The base plate carries a benchtop pipetting robot's insides and is its datum. Positions are x/y in mm, from the middle and the door's face.

Screws from below: two bearers, M5, ±100, ±300/85, 680; posts, M8, ±346, ±374/640. From above, all M4: platform rails ±150/53, 173, 353, 473; bumpers -136.5, 163.5/34.3; catch ±13/508; strut feet ±394/63, 81; hood ±416/130, 400, 690; tip inlet 208, 378/120, 260; cold cover -401, -233/170, 540; heat sink underneath -333, -249/222, 358. Front frame (y 16): M4 at ±240, ±380, 4 below the top.

Through it: a 40 x 112 riser at -291/290 with wires 62 left, an 8 mm drain at -291/410, cables at -320, 80, 150/716 and a finger recess, x ±204 to y 23.5.

Room: 857 wide, y 16 to 731. Pipetting presses 120 N on the rails. The machine's mass margin is 10 kg. 300 a year.

Rails, posts and cooler need one common flat base, so this is a single plate, 856 x 714 x 8 mm, in aluminium 6061-T6. It is milled to outline, drilled, tapped and anodised.

Thickness is a balance. Before cut-outs it weighs 85.6 x 71.4 x 0.8 cm x 2.7 g/cm³ = 13.2 kg; 12 mm would add 6.6 kg, most of the machine's margin. The M4 holes in the front edge leave 2 mm of metal above and below. In a 6 mm plate that would be 1 mm.

Most of what stands on top screws into threads in the plate, because nuts underneath couldn't be reached once it lies on its bearers. The posts get 9 mm holes for M8, so they can shift 0.5 mm each way while they are squared on the plate, before it goes on the bearers.

The 96 x 120 mm window reaches 66 mm left of the riser's centre but only 30 mm right, which lets the wires up beside it. A notch in the front edge clears the finger recess by 1 mm at the back.

The part in build123d (millimetres):

```python
"""Base plate."""

from build123d import *

HALF = 430
DEPTH = 733
INNER = HALF - 2  # half width of what lies between the walls
DECK, PLATE_T = 126, 8
UNDER = DECK - PLATE_T
BEARER_Y = (85, 680)
BEARER_SCREWS = (-300, -100, 100, 300)
FRAME_BACK = 16
RECESS_HALF = 200
GRIP_BACK = 20.5
HOOD_SCREWS = [(s * 416, y) for s in (-1, 1) for y in (130, 400, 690)]
SILL_SCREWS = [(x, DECK - PLATE_T / 2) for x in (-380, -240, 240, 380)]
STRUT_X = 386
STRUT_FOOT = (72, 206)
FOOT_SCREWS = (-9, 9)
CARRIAGE_L = 61.4
BUMPER_D = 10
BUMPER_OFF = 13.5
TABLE = (-208, 208, 92, 500)
TABLE_OUT = 270
TRACK_X, TRACK_Y, TRACK_L, TRUCK_Y = (-150, 150), 263, 470, (340, 456)
CHUTE = (218, 368, 90, 280)
CHUTE_SCREWS = [(x, y) for x in (CHUTE[0] - 10, CHUTE[1] + 10) for y in (120, 260)]
COLD = (-391, -243, 91, 600)
COLD_SCREWS = [(x, y) for x in (COLD[0] - 10, COLD[1] + 10) for y in (170, 540)]
COOLER = (-291, 290)
DRAIN_Y = 120
SINK_SCREWS = [(x, y) for x in (-42, 42) for y in (-68, 68)]
BEAM_HALF = 335
BEAM_Y = 620
POST = (50, 40)
POST_X = BEAM_HALF + POST[0] / 2
POST_BOLTS = (-14, 14)
POST_Y = BEAM_Y + POST[1] / 2
MAINS_X = -320
BASE_X = 80
PORTS_X = 150
RISE_Y = 716
BASE_GROMMETS = [(x, RISE_Y) for x in (MAINS_X, BASE_X, PORTS_X)]
UP = (0, 0, 1)
RIGHT = (1, 0, 0)
FRONT = (0, -1, 0)
BACK = (0, 1, 0)
CUT, ORIGIN = Mode.SUBTRACT, [(0, 0)]


def row(pitch, count, at=0):
    return [at + pitch * (k - (count - 1) / 2) for k in range(count)]


def on_y(y, points):
    return [(a, y, b) for a, b in points]


def on_z(z, points, at=(0, 0)):
    return [(a + at[0], b + at[1], z) for a, b in points]


def facing(point, way, x_dir=None):
    return Plane(origin=point, x_dir=x_dir, z_dir=way).location


def rail_screws(length, at, pitch=60):
    """Every second hole of a profile rail, counted from both ends."""
    holes = row(pitch, int((length - 12) // pitch) + 1, at)
    return [v for k, v in enumerate(holes) if min(k, len(holes) - 1 - k) % 2 == 0]


def drill(points, out, d, depth, mode=CUT):
    with Locations(*[facing(p, out) for p in points]):
        Cylinder(d / 2, depth, align=(Align.CENTER, Align.CENTER, Align.MAX), mode=mode)


def boss(d, z0, z1, points=ORIGIN, mode=Mode.ADD):
    drill(on_z(z1, points), UP, d, z1 - z0, mode)


def bore(d, z0, z1, points=ORIGIN):
    boss(d, z0, z1, points, CUT)


def rect(a0, a1, b0, b1, r=0, grow=0):
    w, h = a1 - a0 + 2 * grow, b1 - b0 + 2 * grow
    with BuildSketch() as sketch, Locations(((a0 + a1) / 2, (b0 + b1) / 2)):
        RectangleRounded(w, h, r) if r else Rectangle(w, h)
    return sketch.sketch


def layer(sketch, axis, a, b, mode=Mode.ADD):
    """Extrudes a sketch from a to b along x (drawn in y, z), y (drawn in x, z) or z."""
    plane, way = {"x": (Plane.YZ.offset(a), RIGHT), "y": (Plane.XZ.offset(-a), BACK), "z": (Plane.XY.offset(a), UP)}[axis]
    extrude(plane * sketch, b - a, dir=way, mode=mode)


DECK_SCREWS = [(x, y) for x in BEARER_SCREWS for y in BEARER_Y]
TRACK_SCREWS = [(x, y) for x in TRACK_X for y in rail_screws(TRACK_L, TRACK_Y)]
TRACK_BUMPERS = [(x + BUMPER_OFF, TRUCK_Y[0] - TABLE_OUT - (CARRIAGE_L + BUMPER_D) / 2) for x in TRACK_X]
CATCH_SCREWS = [(x, TABLE[3] + 8) for x in (-13, 13)]
STRUT_SCREWS = [(s * (STRUT_X + 8), STRUT_FOOT[0] + v) for s in (-1, 1) for v in FOOT_SCREWS]

with BuildPart() as p:
    layer(rect(-INNER, INNER, FRAME_BACK, DEPTH - 3, 2), "z", UNDER, DECK)
    layer(rect(COOLER[0] - 66, COOLER[0] + 30, COOLER[1] - 60, COOLER[1] + 60, 5), "z", UNDER, DECK, CUT)
    layer(rect(-RECESS_HALF - 5.5, RECESS_HALF + 5.5, 0, GRIP_BACK + 4, 3.5), "z", UNDER, DECK, CUT)
    bore(4, UNDER, DECK, HOOD_SCREWS + TRACK_SCREWS + TRACK_BUMPERS + CATCH_SCREWS + STRUT_SCREWS + CHUTE_SCREWS + COLD_SCREWS)
    bore(5, UNDER, DECK, DECK_SCREWS)
    bore(9, UNDER, DECK, [(s * POST_X + u, POST_Y) for s in (-1, 1) for u in POST_BOLTS])
    bore(16, UNDER, DECK, BASE_GROMMETS)
    drill(on_z(DECK, SINK_SCREWS, COOLER), UP, 4.5, PLATE_T)
    drill(on_z(DECK, [(0, DRAIN_Y)], COOLER), UP, 11, PLATE_T)
    drill(on_y(FRAME_BACK, SILL_SCREWS), FRONT, 4, 10)

result = p.part
```
